Mains enters a steel cabinet through an appliance inlet in its rear wall. The terminals behind it are live before any breaker and need their own enclosure. Datum: inlet centreline (x = 0), the rear wall's inner face (y = 0, forward positive), the cabinet floor's upper face (z = 0).

- Inlet centre at z 24. Its body and fixing nuts take up 67 × 28 mm on the wall and reach 26 mm forward.
- The wall has two 4.5 mm holes at x ±46, z 24, reached from outside.
- A 7 mm lead leaves toward +x through an M16 gland at y 50, z 24. The gland's nut is 22 mm across flats.
- A store wall begins at z 53 above.
- No finger may reach the terminals, and the enclosure must be earthed.
- One per cabinet, 20 a year.

The cabinet's floor and rear wall already close two sides, so the enclosure can be an upturned pan. I fold it from 1.5 mm galvanised sheet, which has no paint to mask. Toothed washers under its screws bite through the wall's paint and earth it.

It is 120 mm wide, 72 mm deep and 48.5 mm high. It stands 0.5 mm off the floor and ends 4 mm below the store wall. The depth leaves room for the gland's nut in front of the inlet's body.

The rear flange has a 70 × 32 mm cut-out that clears the inlet and its nuts. On either side of it, 5.4 mm holes take M4 clinch nuts, so the box is screwed on from outside the wall. The gland hole, 16.3 mm, is in the +x flange.

The four corners stay open, which avoids welding. Their gaps are under 4 mm, too small for a finger.

The model, in CadQuery:

```python
"""Inlet box. It stands over the inlet's terminals, which are live ahead of breaker and contactor; the floor closes it from below.

x = 0 is the inlet's centreline, and +x points right as seen from the cabinet's front. z = 0 is the box's top, 49 above the floor's upper face.
y runs rearward from the cabinet's front, so the rear wall's inner face is at y = 582."""

import cadquery as cq

SIDES = (-1, 1)
CLINCH_HOLE = {3: 4.2, 4: 5.4, 5: 6.4}
CAB_D = 584
CAB_Z0 = 95
SHELL = 2
PANEL = 1.5
INLET_AT = (110, 121)
INLET_BOX_X, INLET_BOX_Y, INLET_BOX_TOP, INLET_BOX_GLAND_Y = 60, (510, CAB_D - SHELL), 146, 532
INLET_BOX_SCREWS = [(INLET_AT[0] + s * 46, INLET_AT[1]) for s in SIDES]
INLET_CUT = (48, 28)


def folded(width, length, depth, t):
    """Sheet along Y with its face on z = 0 and a flange down at either side."""
    outside = (
        cq.Workplane("XY", origin=(0, 0, -depth))
        .box(width, length, depth, centered=(True, True, False))
        .edges("|Y and >Z")
        .fillet(2 * t)
    )
    inside = (
        cq.Workplane("XY", origin=(0, 0, -depth))
        .box(width - 2 * t, length, depth - t, centered=(True, True, False))
        .edges("|Y and >Z")
        .fillet(t)
    )
    return outside.cut(inside)


def pan(x, y0, y1, depth, t):
    """Sheet with its face on z = 0 and four flanges down; the corners stay open."""
    corner = 2 * t
    sides = folded(2 * x, y1 - y0 - 2 * corner, depth, t)
    ends = folded(y1 - y0, 2 * (x - corner - t), depth, t).rotate((0, 0, 0), (0, 0, 1), 90)
    return sides.union(ends).translate((0, (y0 + y1) / 2, 0))


(x, z), (front, rear) = (INLET_AT[0], INLET_AT[1] - INLET_BOX_TOP), INLET_BOX_Y

# clears the inlet and its nuts
inlet_cut = (
    cq.Workplane("XZ", origin=(0, rear, z))
    .rect(70, INLET_CUT[1] + 4)
    .extrude(PANEL)
    .edges("|Y")
    .fillet(2)
)
screw_holes = (
    cq.Workplane("XZ", origin=(0, rear, z))
    .pushPoints([(u - x, 0) for u, _ in INLET_BOX_SCREWS])
    .circle(CLINCH_HOLE[4] / 2)
    .extrude(PANEL)
)
gland_hole = (
    cq.Workplane("YZ", origin=(INLET_BOX_X - PANEL, INLET_BOX_GLAND_Y, z))
    .circle(16.3 / 2)
    .extrude(PANEL)
)

result = (
    pan(INLET_BOX_X, front, rear, INLET_BOX_TOP - CAB_Z0 - SHELL - 0.5, PANEL)
    .cut(inlet_cut)
    .cut(screw_holes)
    .cut(gland_hole)
)
```
